- Shaft of a motor spindle: holds the tool, carries the rotor and houses the tool clamp. 11,900 rpm, 9.6 N m, 1,500 N sideways at the nose face.
- Heights run up from that face.
- Tool: HSK-F63, taper 1:9.98, shank 38.009 mm across at height 5 and 25 long. Changed automatically.
- Bearings: bore 50 at 30 to 46 and 66 to 82, then nut M50 x 1.5; bore 40 at 285 to 300, then nut M40 x 1.5.
- Rotor sleeve, from the rear: bores 45.96 at 98 to 127 and 44.96 at 254 to 274. Oil pumped between them must push it off.
- Drawbar: 16.16 across; its 21 collar stops upward at 75.
- Disc springs: 31.5 across, standing on the shaft at 97, up to 3.49 kN.
- Six gripper fingers: heels 33 across, hooked in at 48 to 54.3.
- Retainer of the fingers: 28.03 across, pressed in at 55 to 75.
- Drawbar's nut: 32.16 across, slides in the shaft's rear end; its lower edge moves from 306 down to 295.5.
- Nose cap: stands still round the shaft and must not touch it; bores 73 at 16 to 19.5 and 58.8 at 19.5 to 28.5.
- 300 a year.

Everything outside goes on from the rear, so the seats step down that way: 50, 46, 45 and 40. The 46 and 45 lands also give the oil an area to push the rotor sleeve off.

The socket measures 37.998 where the shank has 38.009, so the taper grips while the face seats. Tool changes wear both, so the shaft is of 16MnCr5, case-hardened at the nose and ground. The threads stay soft.

Inside, one web from 75 to 97 does two jobs: the drawbar's collar stops under it and the disc springs stand on it. The springs run in a 32 bore, which leaves a 6.5 wall under the rotor. A groove of 33.4 takes the fingers' heels.

The side load makes 1,500 x 0.056 = 84 N m at the middle of the front bearings. About 69 N m is left at height 98, where the shaft is a 46 by 32 tube: 69,000 / 7,300 = 9 MPa. Strength is ample, so stiffness and the fitted parts set the diameters.

Four M3 threads in the face take trim screws for balancing.

The part in FreeCAD (millimetres):

```python
"""Shaft."""

import math

import FreeCAD as App
import Part
from FreeCAD import Vector

UP = Vector(0, 0, 1)
EDGE = 0.5  # break on turned edges


def steps(z, *lengths):
    """The outline of stepped diameters from height z, each given as (diameter, up to z)."""
    points = []
    for d, top in lengths:
        points += [(d, z), (d, top)]
        z = top
    return points


def polar(r, angle, z=0):
    return Vector(r * math.cos(math.radians(angle)), r * math.sin(math.radians(angle)), z)


def circle_of(r, angles, z):
    return [polar(r, a, z) for a in angles]


ROTOR_LANDS = (46, 45)
LAND_H = 20
ROTOR_TOP = 274
GAUGE_D, GAUGE_Z, TAPER, TAPER_TOP = 37.998, 5, 9.98, 26
FACE_D, NOSE_D, NOSE_H = 64, 72, 19
FRONT = (50, 80, 16, 8.7, 19)
REAR = (40, 68, 15, 8.1, 17)
FRONT_Z, SPACER_H, REAR_Z, SHAFT_TOP = 30, 20, 285, 318
SPACER_Z = FRONT_Z + FRONT[2]
FRONT_TOP, REAR_TOP = SPACER_Z + SPACER_H + FRONT[2], REAR_Z + REAR[2]
COLLAR_D = 58
FRONT_THREAD_TOP = 98
SOCKET_TOP, GRIPPER_BORE, HEEL_D, HEEL_Z, HEEL_TOP = 33, 28, 33.4, 48, 54.6
WEB_MOUTH, STACK_BORE, GUIDE_D, GUIDE_Z = 18, 32, 32.2, 290  # a web in the bore stops the drawbar and seats the disc springs
STOP_Z = 75
DRAWBAR_D = 16.2
STACK_Z = 97


def taper_d(z):
    return GAUGE_D - (z - GAUGE_Z) / TAPER


# outlines as (diameter, z) from below, grooves as (floor diameter, from z, to z)
WEB = [(WEB_MOUTH, STOP_Z), (DRAWBAR_D, STOP_Z + 0.3), (DRAWBAR_D, STACK_Z - 0.3), (WEB_MOUTH, STACK_Z)]
OUTSIDE = ([(FACE_D, 0)]
           + steps(4, (NOSE_D, NOSE_H), (COLLAR_D, FRONT_Z), (FRONT[0], FRONT_THREAD_TOP),
                   (ROTOR_LANDS[0], FRONT_THREAD_TOP + LAND_H), (ROTOR_LANDS[1], ROTOR_TOP))
           + steps(ROTOR_TOP + 1, (ROTOR_LANDS[1] - 0.4, REAR_Z), (REAR[0], SHAFT_TOP)))
INSIDE = ([(taper_d(0), 0), (taper_d(TAPER_TOP), TAPER_TOP), (taper_d(TAPER_TOP), SOCKET_TOP)]
          + steps(SOCKET_TOP, (GRIPPER_BORE, STOP_Z))
          + WEB
          + steps(STACK_Z, (STACK_BORE, GUIDE_Z), (GUIDE_D, SHAFT_TOP)))
GROOVES = [(FRONT[0] - 2.4, FRONT_TOP - 1, FRONT_TOP + 3), (REAR[0] - 2.4, REAR_TOP - 1, REAR_TOP + 3)]
RECESSES = [(HEEL_D, HEEL_Z, HEEL_TOP)]


def broken(line, other, inner=False, edge=EDGE):
    """One outline of a turned body as points on the XZ plane, its square outer corners chamfered."""
    points = [Vector(d / 2, 0, z) for d, z in [other[0], *line, other[-1]]]
    result = []
    for before, corner, after in zip(points, points[1:], points[2:]):
        a, b = corner - before, after - corner
        shortest = min(a.Length, b.Length)
        a.normalize()
        b.normalize()
        turn = a.x * b.z - a.z * b.x
        if shortest > (4.1 if inner else 1.9) * edge and turn * (-1 if inner else 1) > 0.99:
            result += [corner - a * edge, corner + b * edge]
        else:
            result.append(corner)
    return result


# turned body
profile = broken(OUTSIDE, INSIDE) + broken(INSIDE, OUTSIDE, True)[::-1]
face = Part.Face(Part.makePolygon(profile + [profile[0]]))
shaft = face.revolve(Vector(0, 0, 0), UP, 360)

for d, low, high in GROOVES:
    ring = Part.makeCylinder(d / 2 + 10, high - low, Vector(0, 0, low))
    ring = ring.cut(Part.makeCylinder(d / 2, high - low, Vector(0, 0, low)))
    shaft = shaft.cut(ring)
for d, low, high in RECESSES:
    shaft = shaft.cut(Part.makeCylinder(d / 2, high - low, Vector(0, 0, low)))

# spanner holes
for p in circle_of(26, (135, 315), 0):
    shaft = shaft.cut(Part.makeCylinder(5 / 2, 6, p, UP))

# front plane for trim screws; a blind thread has three pitches of core hole under it
d, depth, pitch = 3, 6, 0.5
for p in circle_of(22.5, range(0, 360, 90), 0):
    shaft = shaft.cut(Part.makeCylinder(d / 2, depth, p, UP))
    shaft = shaft.cut(Part.makeCylinder((d - pitch) / 2, depth + 3 * pitch, p, UP))

result = shaft
Part.show(result)
```
